A glass code disc has to turn true with a motor shaft at up to 6,000 rpm. Design the hub that carries it. Heights count from the rear bearing's inner ring.

A shim, 14 mm outside and nominally 0.5 thick, chosen from 0.1 to 0.9 to set the disc's height, lies on that ring, and the hub stands on the shim. The shaft's stub is 7.98 across, ends at 4.0 and has an M3 thread; the pan head is 5.6 x 2.4. This one screw also clamps the bearing's ring and takes 48 N of thrust from the shaft. The disc is 34 x 1 with a bore of 14.1, its lower face at 7.5. A ring magnet, 12 x 6 x 2 and magnetised across, sits centrally with its lower face at 6.3, and a sensor above must read its field.

A fixed deck with an 18 mm hole lies at 3 to 4.5. Above it, stay inside radius 12, where a lamp begins. We need 60,000 a year.

The hub surrounds a magnet whose field must get out, so it cannot be steel. It is turned from aluminium bar in two chuckings, one for each end.

The bore is 8.0 on the 7.98 stub, which centres it. The hub bottoms on the shim, not on the shaft: 0.5 mm stays free over the stub's end, and 0.1 with the thinnest shim, so the screw's force goes through hub and shim into the bearing's ring. A floor 1.8 thick takes that force.

A 15 mm nose passes the deck's hole with 1.5 mm all round. Above the deck it widens to a flange of 21, 1.5 thick, on which the glass is bonded. A 14.0 pilot leaves 0.1 for glue and for centring the disc.

The magnet lies in a 12.1 cup on the same floor as the screw, whose head fits inside the magnet's bore. That saves height.

The part in build123d (millimetres):

```python
"""Disc hub. The bearing's ring, from which the brief's heights count, is at z = 104.5."""

from build123d import *

TIE_HOLE = 3.4
REAR_W = 8
REAR_Z = 96.5
STUB_D = 8
STUB_END = 108.5
SHIM_T = 0.5
NOSE_D, SEAT_D, SEAT_T = 15, 21, 1.5  # the disc's hub
GLASS_Z = 112
GLASS_BORE = 14.1
GLASS_T = 1
RING_Z = 110.8
RING_D = 12
GLUE_PLAY = 0.1


def profile(*points):
    """A closed (radius, z) outline to revolve; a third number rounds that corner."""
    with BuildSketch(Plane.XZ) as outline:
        with BuildLine():
            Polyline(*[p[:2] for p in points], close=True)
        make_face()
        for p in points:
            if len(p) == 3:
                fillet(outline.vertices().sort_by_distance((p[0], p[1], 0))[0], p[2])
    return outline.sketch


HUB_FOOT, HUB_TOP, HUB_FLOOR = REAR_Z + REAR_W + SHIM_T, GLASS_Z + GLASS_T, STUB_END + 0.5

c, nose, seat, pilot, cup, bore = 0.3, NOSE_D / 2, SEAT_D / 2, (GLASS_BORE - GLUE_PLAY) / 2, (RING_D + GLUE_PLAY) / 2, STUB_D / 2
with BuildPart() as hub:
    revolve(profile((bore + c, HUB_FOOT), (nose - c, HUB_FOOT), (nose, HUB_FOOT + c), (nose, GLASS_Z - SEAT_T), (seat, GLASS_Z - SEAT_T), (seat, GLASS_Z),
                    (pilot, GLASS_Z), (pilot, HUB_TOP - c), (pilot - c, HUB_TOP), (cup, HUB_TOP), (cup, RING_Z), (TIE_HOLE / 2, RING_Z),
                    (TIE_HOLE / 2, HUB_FLOOR), (bore, HUB_FLOOR), (bore, HUB_FOOT + c)), Axis.Z)

result = hub.part
```
